Equipment on a rescue quadcopter hangs on two 10 mm tubular rails with a 1.5 mm wall, and this piece fixes a plate above it or a post below it anywhere along them. One M3 screw, upright and 14 mm beside the rail's axis, must do all the holding, tightened to 0.6 N m, which pulls with about 1000 N; the hub's underside is 12.5 mm above the axis, and a 2 mm plate with 1.65 mm screw heads has to fit between. In four of its ten places it also stops the rail from sliding, by touching a bush's flange 5 mm along the rail from the screw; a hard landing pulls down with 99 N at the screw, salt spray is constant, and 500 are used a year.

With a single screw, the same pull must close the clamp and hold the equipment. So the piece is a ring with a lug, slit by 1 mm from the bore out through the lug. Tightening the screw draws the slit shut on the rail and presses plate or post against the lug.

Height comes from the gap under the hub: 12.5 − 2 − 1.65 = 8.85 mm above the axis. I take 8 mm, which leaves 0.85 mm free. The same 8 mm below makes the piece usable either way up, and leaves a 3 mm wall round the 10 mm bore.

Along the rail it is 10 mm wide, so that its face meets the bush's flange 5 mm from the screw. The lug ends 5 mm past the screw's centre.

It is milled and reamed from flat 6061-T6 bar, then stood up for drilling and slitting. Chamfers of 0.4 mm at the bore spare the rail.

CAD program (build123d, mm):

```python
"""Rail clamp. One screw holds the plate or post on it and draws its slit shut."""

from build123d import *

M3_CLEAR = 3.4
CLAMP_EDGE = 0.4
RAIL_D = 10
RAIL_CLAMP_H, RAIL_CLAMP_T, RAIL_CLAMP_SCREW, RAIL_CLAMP_L, RAIL_CLAMP_SLIT = 16, 10, 14, 19, 1  # at 0.6 N m on the screw, about 190 MPa in the rail, 150 in the ring


def blend(sketch, radius):
    """Rounds every sharp corner of a sketch's outline."""
    rim = sketch.faces()[0].outer_wire()
    sharp = []
    for corner in rim.vertices():
        a, b = (e.tangent_at(0 if (e @ 0 - Vector(corner)).length < 1e-5 else 1) for e in rim.edges() if e.distance_to(corner) < 1e-5)
        if abs(a.dot(b)) < 0.999:
            sharp.append(corner)
    fillet(sharp, radius)


def rail_clamp_profile():
    with BuildSketch(Plane.XZ) as profile:
        Circle(RAIL_CLAMP_H / 2)
        Rectangle(RAIL_CLAMP_L, RAIL_CLAMP_H, align=(Align.MIN, Align.CENTER))
        blend(profile, 1)
    return profile.sketch


profile = rail_clamp_profile()
with BuildPart() as clamp:
    extrude(profile, amount=RAIL_CLAMP_T / 2, both=True)
    Cylinder(RAIL_D / 2, 2 * RAIL_CLAMP_T, rotation=(90, 0, 0), mode=Mode.SUBTRACT)
    chamfer(clamp.edges().filter_by(GeomType.CIRCLE).filter_by(lambda e: abs(e.radius - RAIL_D / 2) < 1e-6), CLAMP_EDGE)
    Box(2 * RAIL_CLAMP_L, 2 * RAIL_CLAMP_T, RAIL_CLAMP_SLIT, align=(Align.MIN, Align.CENTER, Align.CENTER), mode=Mode.SUBTRACT)
    with Locations((RAIL_CLAMP_SCREW, 0)):
        Hole(M3_CLEAR / 2)

result = clamp.part
```
